Each robot forearm has a thin tube with a plug in both ends, so 4,000 plugs a year, all alike. One plug joins the tube to a servo horn, the other to the wrist's sheet bracket. Datum: tube axis, plug's outer face at 0.

- Tube: 20 mm outside, 18 mm inside, aluminium. Its end lies at 2 mm, and it has a 3.2 mm radial hole at 7 mm.
- Horn and bracket: four holes for M2.5 screws on a 13 mm circle, at 45° to the radial hole. The screws come from outside.
- The horn's centre screw has a 5.5 mm head, 3 mm high, which stands inside the plug. Its key comes through from the far end.

The plug passes on up to 2.38 N m of twist when the servo stalls. The wrist must come off for repair and go back at the same angle.

A round part with a rim and a bore is turned from 6061-T6 bar and parted off; the screw holes follow in a jig.

The body is 17.8 mm, which slides into the 18 mm tube by hand. A rim of 21 x 2 mm stops against the tube's end and sets the radial holes in line. One M3 screw through the tube wall carries the twist: 2.38 / 0.009 = 264 N, or 88 MPa on the 3 x 1 mm of tube wall. It comes out with one key, and its hole restores the angle. Its thread is about 5.6 mm long, from the surface to the bore.

The four M2.5 threads run right through and carry 92 N each at stall. They lie at 45° to the radial screw, which leaves 1.85 mm of metal between the holes.

The bore is 6.5 mm, so the horn's screw head and key pass. Both ends have 0.4 mm chamfers, and the plug is 12 mm long.

The part in CadQuery (millimetres):

```python
"""Tube plug."""

import cadquery as cq

M2_5 = 2.5
M3 = 3
TUBE_D = 20
TUBE_WALL = 1
TUBE_BORE = TUBE_D - 2 * TUBE_WALL
PLUG_L, PLUG_PLAY, PLUG_BORE, PLUG_PCD, PLUG_SCREW = 12, 0.2, 6.5, 13, 7
PLUG_RIM_D, PLUG_RIM = 21, 2

LEAD_IN = 0.4
PLUG_D = TUBE_BORE - PLUG_PLAY

rim = cq.Workplane("XY").circle(PLUG_RIM_D / 2).extrude(PLUG_RIM)
screw_hole = (
    cq.Workplane("YZ", origin=(0, 0, PLUG_SCREW)).circle(M3 / 2).extrude(PLUG_D)
)

plug = (
    cq.Workplane("XY")
    .circle(PLUG_D / 2)
    .extrude(PLUG_L)
    .union(rim)
    .faces("<Z or >Z")
    .edges()
    .chamfer(LEAD_IN)
    .faces(">Z")
    .workplane(origin=(0, 0, PLUG_L))
    .hole(PLUG_BORE)
    .polarArray(PLUG_PCD / 2, 45, 360, 4)
    .hole(M2_5)
    .cut(screw_hole)
)

result = plug
```
